One lever of a pet nail clipper: a cutting edge at one end, a plastic handle moulded round the other. Datum: pivot axis, y toward the jaws, z = 0 on the sliding face, tool shut.

- Claw: up to 12 mm, centred 24 to 26 mm from the pivot. The opposing edge slides over z = 0 through 39° and ends at x = -1.4.
- Pivot journal: 7.9 diameter, 2.5 long, 0.2 root radius under a 16.5 head.
- Rivet at (13.5, -21.6): 4 shank, 90° head 5.5 across, flush with the outer face.
- Handle: reaches y = -135.4 and must not shrink lengthwise. A 10.4 wide spring pocket enters from the left; its floor is centred at (8.7, -33.8) and leans 19.5°, top to the right.
- Opening stop, where it lies with the tool open: a face from (-17.2, -10.5) to (-11.3, -10.1).
- Load: 150 N at y = -76.

Rinsed often. 200,000 a year.

The edge must stay sharp when wet, so this is 420 stainless, blanked from coil, hardened to about 53 HRC and ground on both faces. At 2.8 mm thick, it leaves the journal 0.3 mm short of the opposing blade.

The claw sits in a round notch of about 6 mm radius, which keeps it from sliding to the tip. One 35° bevel on the outer face leaves the sliding face flat.

The pivot hole is reamed to 8 mm and countersunk to clear the journal's root radius. The rivet's hole is countersunk so that its head lies flush.

A heel reaches left to meet the opening stop. The tang hooks round the spring pocket, where it is 8.7 mm wide: 150 x 47 / (2.8 x 8.7²/6) = 200 MPa, which hardened steel carries easily. It then runs to y = -130, so only 5.4 mm of plastic is free to shrink.

The model, in OpenSCAD:

```openscad
// Front blade. It turns on the screw's shoulder, and carries the lock rivet.

$fn = 96;

BLADE_T = 2.8;
PIVOT_D = 8;
FRONT_SINK = 8.4;
SHANK = [[12.7, -0.5, 80], [6.9, 17.8, 0.8]];
NOTCH = [[3.9, 18.9, 4], [1, 24.2, 6], [3.4, 29, 4]];
JAW = [[5.7, 30.4, 1], [4.6, 33.3, 1.5], [0, 34, 13], [-4.9, 32.3, 1.5]];
HEEL = [[-15.5, -11.1, 1.2], [-9.6, -8.1, 4], [1.2, -11, 4]];  // meets the other handle's nose when open
TANG = [[4.2, -17, 2], [2.6, -24.2, 1.5], [12.7, -27.8, 2], [8.4, -40.3, 2], [3.6, -41, 1.5], [8.5, -65, 80], [8.4, -88, 80],
        [2.6, -117, 10], [5.4, -130, 2], [10.2, -130, 2], [10.2, -112, 30], [12.7, -95, 20], [16, -87, 8], [16.5, -62, 30], [15.3, -46, 8],
        [20.5, -35, 8], [21.2, -25, 8]];  // hooks round the spring pocket, and runs to the handle's end, which keeps the core from shrinking
BEVEL = 35;  // at the deepest point of the notch
WHEEL_FLANK = 60;  // the bevel is a leaning cone, a little narrower at its ends
WHEEL_H = 24;
WHEEL_APEX = [15.7, 24.1, -10];
RIVET_AT = [13.5, -21.6];
RIVET_HOLE = 4.1;
RIVET_HEAD = 5.5;

ARC_STEPS = 24;  // segments in each rounded corner
eps = 0.01;

function unit(v) = v / norm(v);
function xy(p) = [p[0], p[1]];

// The arc that rounds a corner (x, y, radius) between its two neighbours.
function corner_arc(before, at, after) =
    let (
        corner = xy(at),
        radius = at[2],
        back = unit(xy(before) - corner),
        ahead = unit(xy(after) - corner),
        half = acos(back * ahead) / 2,
        inward = unit(back + ahead),
        centre = corner + inward * radius / sin(half),
        middle = atan2(-inward[1], -inward[0]),
        swing = sign(cross(ahead, back)) * (90 - half)
    )
    [for (k = [0 : ARC_STEPS])
        let (a = middle + swing * (2 * k / ARC_STEPS - 1))
        centre + radius * [cos(a), sin(a)]];

// A closed outline through corners (x, y, radius).
module rounded(corners) {
    n = len(corners);
    polygon([
        for (i = [0 : n - 1])
            each corner_arc(corners[(i + n - 1) % n], corners[i], corners[(i + 1) % n])
    ]);
}

module blade_outline() {
    rounded(concat(SHANK, NOTCH, JAW, HEEL, TANG));
}

module blade_form() {
    lean = BEVEL - WHEEL_FLANK;
    difference() {
        linear_extrude(BLADE_T) blade_outline();
        translate(WHEEL_APEX)
            rotate([0, lean, 0])
                cylinder(h = WHEEL_H, r1 = 0, r2 = WHEEL_H / tan(WHEEL_FLANK));
    }
}

// A through hole with a 90 degree countersink in the blade's top face.
module csk_hole(d, head) {
    translate([0, 0, -eps])
        cylinder(h = BLADE_T + 2 * eps, d = d);
    translate([0, 0, BLADE_T - head / 2])
        cylinder(h = head / 2 + eps, r1 = 0, r2 = head / 2 + eps);
}

difference() {
    blade_form();
    csk_hole(PIVOT_D, FRONT_SINK);
    translate(RIVET_AT) csk_hole(RIVET_HOLE, RIVET_HEAD);
}
```
